- Holds one reagent in a slide stainer: 1.1 L of stain, ethanol or xylene.
- Datum: the surface it stands on.
- It drops through a deck opening of 72 x 144 mm, corners R19, with the deck's top at 140.5 mm. Neighbours stand at 80 mm pitch.
- A slide rack, 60 x 118 mm with square corners, is lowered into it. The rack's feet stop 30 mm up and the slides reach 120.5 mm.
- The fork carrying the rack comes down to 165 mm.
- A loose lid with an inside of 77 x 168 mm rests on top.
- Lifted out full by hand, without tools: about 15 N. Washed often and autoclaved at 121 °C.
- 2,400 a year.

A bath that is emptied, scrubbed and autoclaved should have no seams, and 2,400 a year pay for press tools. I draw it from 316 sheet and keep the wall at 0.8 mm. It takes several draws with anneals between them, then trimming and polishing.

The body is 70 x 142 mm, which leaves 1 mm all round in the deck. Upright corners of R18 help the draw and still clear the rack's corners by about 3 mm. The floor radius is 8 mm, easy to wipe.

At 150 mm high it holds 1.4 L to the brim, so a 1.1 L fill has room for the rack's displacement. The flat rim is 75.4 x 164 mm. It stands out 11 mm at each end as a grip, nearly 9 mm above the deck, and fits inside the lid.

The model, in FreeCAD:

```python
"""Tank."""

import FreeCAD as App
import Part
from FreeCAD import Vector

TANK_W, TANK_L, TANK_H, TANK_T, TANK_R, FLOOR_R = 70, 142, 150, 0.8, 18, 8
RIM_W, RIM_L, RIM_R = 75.4, 164, 2.4  # the rim is a grip at each end


def rounded_block(width, length, z0, z1, radius):
    """A block centred on the z axis, with its upright edges rounded."""
    box = Part.makeBox(width, length, z1 - z0, Vector(-width / 2, -length / 2, z0))
    upright = [e for e in box.Edges if abs(e.CenterOfMass.z - (z0 + z1) / 2) < 1e-5]
    return box.makeFillet(radius, upright)


def tank_form(depth, wall, size):
    """All that lies above the outer (wall 0) or inner skin of a drawn pot whose flange is size square."""
    under = depth - TANK_T + wall
    form = rounded_block(TANK_W - 2 * wall, TANK_L - 2 * wall, wall, under, TANK_R - wall)
    floor_edges = [e for e in form.Edges if abs(e.CenterOfMass.z - wall) < 1e-5]
    form = form.makeFillet(FLOOR_R - wall, floor_edges)

    flange = Part.makeBox(size, size, 20, Vector(-size / 2, -size / 2, under))
    form = form.fuse(flange).removeSplitter().Solids[0]
    # the mouth of the pot, without the flange's own long edges
    mouth = [e for e in form.Edges if abs(e.CenterOfMass.z - under) < 1e-5 and e.Length < size / 2]
    return form.makeFillet(RIM_R + wall, mouth)


depth = TANK_H

tank = rounded_block(RIM_W, RIM_L, 0, depth + 1, 8)
tank = tank.common(tank_form(depth, 0, 2 * RIM_L))
tank = tank.cut(tank_form(depth, TANK_T, 2 * RIM_L))

result = tank.removeSplitter()
Part.show(result)
```
